Eight of these contacts work in parallel in a clamp that joins two insulated cables at 430 A, so 160,000 are needed a year. Each lies across both cables, whose centres are 24.5 mm either side of the clamp's bolt, and must pierce 1.5 to 3.5 mm of insulation and bite copper or aluminium strands of 13.2 to 20.7 mm overall diameter. It is pressed for good into a blind nylon slot, 68.92 mm long and 3.92 mm wide over its innermost 6 mm, whose floor peaks 23 mm above the parting plane and falls 5° to each side. An identical contact faces it from the other half, so the middle may not cross the parting plane. Each cable pushes back with 5 kN while the bolt presses at the middle; a steel plate behind the slot's floor takes an estimated 40 % of the bending. Service is outdoors, up to 90 °C.

Bending sets the depth. 5 kN at 24.5 mm is 122 N m, and a 4 mm blade 22.4 mm deep at the middle would reach 366 MPa alone. With the plate's help it is about 220, which hard-rolled copper (yield 345) bears and soft copper does not. The belly therefore comes down to 0.5 mm from the parting plane under the bolt.

Each end has three teeth at 5 mm pitch with 0.6 mm flats on the tips. The outer two stand 1.6 mm further out, between the 1.3 and 2.3 mm by which the largest and smallest conductors curve away there, so all three bite. The gullets have R1 roots, about 5 mm above the middle tip, and leave at least 11.4 mm of copper: 54 A through 46 mm² is 1.2 A/mm².

A 0.5 mm barb at each end bites into the slot. The outline suits a progressive die at this volume, and tin protects the contact with aluminium.

CAD program (CadQuery, mm):

```python
"""Blade."""

from math import cos, radians, tan
import cadquery as cq

PEAK = 33.5
SLOPE, RIDGE_R = 5, 34  # degrees by which the blade's back and the steel plate fall to each side, and the radius of the plate's outer ridge
PLATE_PROUD = 1
PLATE_T = 8
PLATE_RISE = PLATE_T / cos(radians(SLOPE))
RECESS_Z = PEAK + PLATE_PROUD - PLATE_RISE
FLOOR = 3.5  # nylon between plate and blades
CEILING = RECESS_Z - FLOOR
CABLE_X = 24.5
BLADE_T = 4
TIP_Z, TIP_W = 4, 0.6  # the middle tooth, and the flat on each tip
TOOTH_PITCH, CRADLE = 5, 1.6  # the outer two stand further out, so that all bite strands of 13.2 to 20.7 (250 to 500 kcmil)
GULLET, ROOT_R = (3.3, 8.3), 1  # where two flanks meet, from the middle tip; rounded, the teeth are 5 high
BELLY, WAIST = (9, 0.5), (16, 6)  # the bridge is deepest under the bolt, where it bends most
BLADE_L, HEEL_Z = 69, 10
GRIP = 0.08
BARB, BARB_L, BARB_Z = 0.5, 3, 14  # a barb at each end bites into the slot


def fall(x):
    return abs(x) * tan(radians(SLOPE))


def blade_corners():
    """The outline of a blade as (x from the bolt's axis, height above the parting plane, radius), anticlockwise."""
    teeth = [(TIP_W / 2, 0, 0), (*GULLET, ROOT_R), *((TOOTH_PITCH + s * TIP_W / 2, -CRADLE, 0) for s in (-1, 1))]
    right = [(*BELLY, BLADE_T / 2), (*WAIST, BLADE_T / 2)]
    right += [(CABLE_X + s * x, TIP_Z + z, r) for s in (-1, 1) for x, z, r in teeth[::s]]
    right += [(BLADE_L / 2, HEEL_Z, BLADE_T / 2), (BLADE_L / 2, BARB_Z, 0), (BLADE_L / 2 + BARB, BARB_Z, 0), (BLADE_L / 2, BARB_Z + BARB_L, 0)]
    back = CEILING + GRIP / 2  # pressed home against the floor of its slot
    right.append((BLADE_L / 2, back - fall(BLADE_L / 2), 1))
    return [*right, (0, back, RIDGE_R - PLATE_RISE - FLOOR), *((-x, z, r) for x, z, r in reversed(right))]


corners = blade_corners()
blade = (
    cq.Workplane("XY", origin=(0, 0, -BLADE_T / 2))
    .polyline([c[:2] for c in corners])
    .close()
    .extrude(BLADE_T)
)
for x, z, r in corners:
    if r:
        blade = blade.edges("|Z").edges(cq.NearestToPointSelector((x, z, 0))).fillet(r)

result = blade
```
